Spare ropes and slings need a place to hang on the crane mast of a log carrier, off the deck and out of the boom's way. The arm starts on the rear face of a 75 mm square mast, its middle 35 mm below the mast's top. The boom, 70 mm square and with its middle line 53 mm above its pivot, swings up and down in the plane straight behind the mast, between 19° and 39°, from a pivot 210 mm lower and 118 mm behind that face. At its far end the arm carries a 90 mm end piece, a 50 × 50 mm box that points 34° downward. Ropes weigh 20 kg at most, but somebody will pull himself up by it: take 1 kN at the tip. Outdoors all year; 150 a year.

An arm straight back would run into the raised boom, so this one swings 22° to the side. It also rises 10°, and coils hung on it slide toward the mast and not off the end. Without a stop, that brings them into the boom's way: for its first 160 mm the arm still stands over the boom, which comes within some 35 mm of it when raised. So the arm has a stop, a 12 mm round bar in S355 welded upright on its top, 40 mm high and 400 mm from the mast. A coil 200 mm wide then hangs 20 mm clear of the boom's side, and some 130 mm of arm are left to hang ropes on.

I use 50 × 50 × 3 mm box section in S355, the same outside as the end piece, sawn to 530 mm. The first cut is a compound one, 22.3° sideways and 10° in height, so that the end lies flat on the mast for welding. The far end is cut at 22°, half of the 44° between arm and end piece, so the two boxes meet edge to edge.

With 1 kN at the end piece's tip, about 0.60 m out, the root sees 600 N m. The section modulus is some 7.8 cm³, which makes 77 MPa. Powder coating follows the welding.

The part in OpenSCAD (millimetres):

```openscad
// Rope arm.

$fn = 96;

ARM = [50, 50, 3];
ARM_YAW = -22;
ARM_RISE = 10;
ARM_LENGTH = 530;
ARM_DROOP = 44;
STOP_D = 12;
STOP_HEIGHT = 40;
STOP_X = 400;  // it keeps the coils from sliding in over the boom

eps = 0.01;

module rounded_rectangle(w, h, r) {
    offset(r = r)
        square([w - 2 * r, h - 2 * r], center = true);
}

// Slants its children along x, so that a face across x lies at a mitre (about z) and a bevel (about y).
module slant(angles) {
    multmatrix([
        [1, tan(angles[0]), tan(angles[1]), 0],
        [0, 1, 0, 0],
        [0, 0, 1, 0],
        [0, 0, 0, 1]
    ])
        children();
}

// A square or oblong tube along x; each end is cut at a mitre (about z) and a bevel (about y).
module box_bar(section, length, start = [0, 0], end = [0, 0]) {
    w = section[0];
    h = section[1];
    wall = section[2];

    difference() {
        translate([-100, 0, 0])
            rotate([90, 0, 90])
                linear_extrude(height = length + 200)
                    difference() {
                        rounded_rectangle(w, h, 2 * wall);
                        rounded_rectangle(w - 2 * wall, h - 2 * wall, wall);
                    }
        slant(start)
            translate([-200, -w / 2 - 1, -h / 2 - 1])
                cube([200, w + 2, h + 2]);
        translate([length, 0, 0])
            slant(end)
                translate([0, -w / 2 - 1, -h / 2 - 1])
                    cube([200, w + 2, h + 2]);
    }
}

union() {
    box_bar(ARM, ARM_LENGTH, [atan(tan(ARM_YAW) / cos(ARM_RISE)), ARM_RISE], [0, ARM_DROOP / 2]);
    translate([STOP_X, 0, ARM[1] / 2 - eps])
        cylinder(d = STOP_D, h = STOP_HEIGHT + eps);
}
```
